This is the plain fine-focus knob on one side of a microscope. It is turned with finger and thumb, many times an hour, and sits in front of a larger coarse knob.

Datum z = 0 is a plane 0.7 mm in front of the coarse knob's face.
- Shaft: 3 mm, ending at z = 19.3. From z = 9.3 outward it has a flat 1 mm from the axis, and its end is threaded M3 for a self-locking nut (ISO 10511) 4 mm high.
- The nut must be reached from the front with a socket.
- A cap with a plug 20.8 mm across and 3 mm deep then closes the front.
- Three screw heads, 6.7 mm across, lie in the coarse knob's face at a radius of 21.5 mm. They should be out of sight.
- The two knobs must not rub on each other.
- Skin, sweat and cleaning cloths.
- Quantity: 2,000 a year.

The screw heads reach 21.5 + 3.35 = 24.9 mm from the axis, so the knob flares into a skirt 51 mm across that covers them. In front of it is a slimmer grip of 26 mm for finger and thumb, with 36 ribs. The knob is 27 mm long.

It is injection moulded in black ABS, which gives skirt, ribs and shaft hole in one shot. The gate is at the skirt's rim.

A web 2 mm thick crosses the inside at z = 13 to 15. The nut seats on it and ends at z = 19, within the shaft's end. The cup in front is 21 mm wide at its mouth, which admits a socket and then the cap. Behind the web the knob is hollow, so the grip's wall stays near 2 to 2.5 mm and doesn't sink.

The hub has a 3.1 mm bore with a flat from z = 9.6 to 15. These 5.4 mm carry the torque. The hub's rear end, at z = 8, seats on a retaining clip on the shaft (DIN 6799, size 2.3, 0.6 mm thick), and this keeps the knob 0.7 mm off the coarse one. The shaft's step at z = 9.3 can't do that. It is only 0.7 mm² in area, so ABS resting on it, at 45 MPa, yields at about 32 N. An M3 nut reaches that at some 0.2 x 3 x 32 = 19 N·mm above the drag of its locking insert, and if tightened further it drives the knob back until the two rub. The bore's flat therefore stays 0.3 mm clear of the step.

The clip needs a groove 2.3 mm in diameter and 0.64 mm wide, with its rear wall at z = 7.4. This is asked of the shaft's designer. So far out, a push on the middle of the grip bends the shaft about half as much as at the coarse knob's face, so the groove, where the shaft is 0.45 times as strong, is nominally stressed only about a sixth more. Its sharp corners can triple the stress locally, and as the shaft turns under the push, that counts for fatigue. A sideways push of 5 N, some 10 mm from the groove, gives 5 x 10 / 1.19 = 42 MPa, and so up to about 126 MPa in the corners. That is about half of the 240 MPa or so that such steel bears in lasting alternate bending. The clip is pushed on from the side when the coarse knob is in place.

The clip bears on about 11 mm² of the hub, which holds some 500 N, and on about half of the groove's wall, 1.5 mm², which holds some 350 N in stainless steel of 240 MPa. The ABS under the nut, 7.3 mm², yields first, at about 330 N. The nut is tightened with a torque screwdriver to 100 N·mm above the drag that it shows on its way down, and so presses with 100 / (0.2 x 3) = 170 N, about half of that. The bore widens toward the rear, which guides the shaft in. The ribs have draft along the pull.

CAD program (OpenSCAD, mm):

```openscad
// Fine knob.

$fn = 96;

FINE_D = 26;
FINE_AT = 74.7;
FINE_L = 27;
SKIRT_D = 51;
SKIRT_L = 7.5;
FINE_RIBS = 36;
FINE_FLAT_AT = 84;

// Half section of a round piece, from [diameter, z] corners.
module section(points) {
    polygon([for (p = points) [p[0] / 2, p[1]]]);
}

FINE_FLAT = 1;
FINE_WEB = 15;
CAP_D = 21;
// the hub seats on a clip on the shaft, and its flat stays clear of the shaft's step
HUB_REAR = 8;
STEP_GAP = 0.3;

top = FINE_L;
flat = FINE_FLAT_AT - FINE_AT + STEP_GAP;

module knob() {
    rotate_extrude($fn = 144)
        section([
            [3.1, flat], [3.4, HUB_REAR], [8, HUB_REAR], [8.4, FINE_WEB - 2],
            [CAP_D, FINE_WEB - 2], [CAP_D + 0.8, SKIRT_L - 1.5],
            [SKIRT_D - 5, 0], [SKIRT_D, 0], [SKIRT_D - 0.1, 1],
            [FINE_D, SKIRT_L], [FINE_D - 1, top - 1], [FINE_D - 2.5, top],
            [CAP_D, top], [CAP_D, top - 3], [CAP_D - 0.3, FINE_WEB], [3.1, FINE_WEB],
        ]);
}

module shaft_flat() {
    translate([FINE_FLAT + 0.03, -3.2 / 2, flat])
        cube([2 - (FINE_FLAT + 0.03), 3.2, FINE_WEB - flat]);
}

module rib() {
    translate([0, 0, SKIRT_L - 1])
        rotate([0, -1.5, 0])
            cylinder(d = 1.5, h = top - SKIRT_L - 0.2, $fn = 32);
}

module ribs() {
    for (i = [0 : FINE_RIBS - 1])
        rotate(i * 360 / FINE_RIBS)
            translate([FINE_D / 2 - 0.3, 0, 0])
                rib();
}

union() {
    knob();
    shaft_flat();
    ribs();
}
```
